- The operating face of a cart's switchgear drawer.
- Datum: the drawer's underside, its centre line and the face itself.
- It stands on a 1.9 mm floor between side walls 576.2 mm apart and 230 mm high. The floor meets the walls in bends of 2 mm inside radius.
- One row of seven devices: a round meter with a 52 mm thread, five 22 mm devices, one of them an emergency stop with a 40 mm head, and at the end a battery isolator with a 22 mm thread, a 66 mm knob and a body 68 mm square.
- A bow handle with M4 screws at 96 mm centres.
- A lid lies on top, held by an M6 knob on the centre line, 50 mm behind the face.
- Loads: gloved hands pulling and striking.
- 60 needed each year.

The largest knob sets the spacing. At 75 mm pitch, the isolator's 66 mm knob leaves 22 mm to the emergency stop's head. An open gloved hand, some 100 mm wide and centred on the stop, still reaches 8 mm over the knob. That does no harm: pushed in, the isolator cuts the battery, and the cart stops too. Seven places then span 450 mm, which fits between the walls with room for the isolator's body. The row lies 125 mm up and the handle 69 mm, below the devices.

The holes are 22.3 mm for the 22 mm devices and the isolator, and 52.4 mm for the meter.

The top edge folds back 62 mm. That stiffens the face against pulls and gives the lid a landing. An 8.7 mm hole in this fold, 50 mm back, takes a pressed-in M6 nut for the lid's knob, because 1.9 mm sheet is too thin to tap.

The lower corners are cut off by 2 mm to clear the floor's bends. DC01, laser-cut, bent once, welded in and powder coated.

CAD program (CadQuery, mm):

```python
"""Box front. The face lies on z = 0, with x up and y along the drawer; its top edge folds in under the lid.

x = 0 is the top edge, 230 above the drawer's underside; z runs into the drawer.
BOX_LOW, CONTROL_Z and HANDLE_Z are heights above the ground that the cart stands on.
"""

import cadquery as cq

THIN = 1.9
BOX_W = 580
BOX_H = 230
BOX_LOW = 143
BEND_R = 2
KNOB_BACK = 50
CONTROL_Z = 268
CONTROL_PITCH = 75
HANDLE_Z = 212
HANDLE_SPAN = 96


def l_section(base, height, t, r):
    """An angle of sheet: the heel at the origin, the base toward -x, the flange up."""
    return (
        cq.Workplane("XZ")
        .moveTo(-base, 0)
        .lineTo(-(r + t), 0)
        .tangentArcPoint((0, r + t), relative=False)
        .lineTo(0, height)
        .lineTo(-t, height)
        .lineTo(-t, r + t)
        .tangentArcPoint((-(r + t), t), relative=False)
        .lineTo(-base, t)
        .close()
    )


front = (
    l_section(BOX_H - THIN, KNOB_BACK + 12, THIN, BEND_R)
    .extrude(BOX_W / 2 - THIN, both=True)
    .edges("|Z and <X")
    .chamfer(BEND_R)
)

top = BOX_LOW + BOX_H
front = (
    front.copyWorkplane(cq.Workplane("XY"))
    .pushPoints([(CONTROL_Z - top, -3 * CONTROL_PITCH)])
    .circle(52.4 / 2)
    .pushPoints([(CONTROL_Z - top, k * CONTROL_PITCH) for k in range(-2, 4)])
    .circle(22.3 / 2)  # IEC 60947 panel holes
    .pushPoints([(HANDLE_Z - top, y) for y in (-HANDLE_SPAN / 2, HANDLE_SPAN / 2)])
    .circle(4.5 / 2)
    .cutBlind(THIN)
)

front = (
    front.copyWorkplane(cq.Workplane("YZ", origin=(0, 0, KNOB_BACK)))
    .circle(8.7 / 2)
    .cutBlind(-THIN)
)

result = front
```
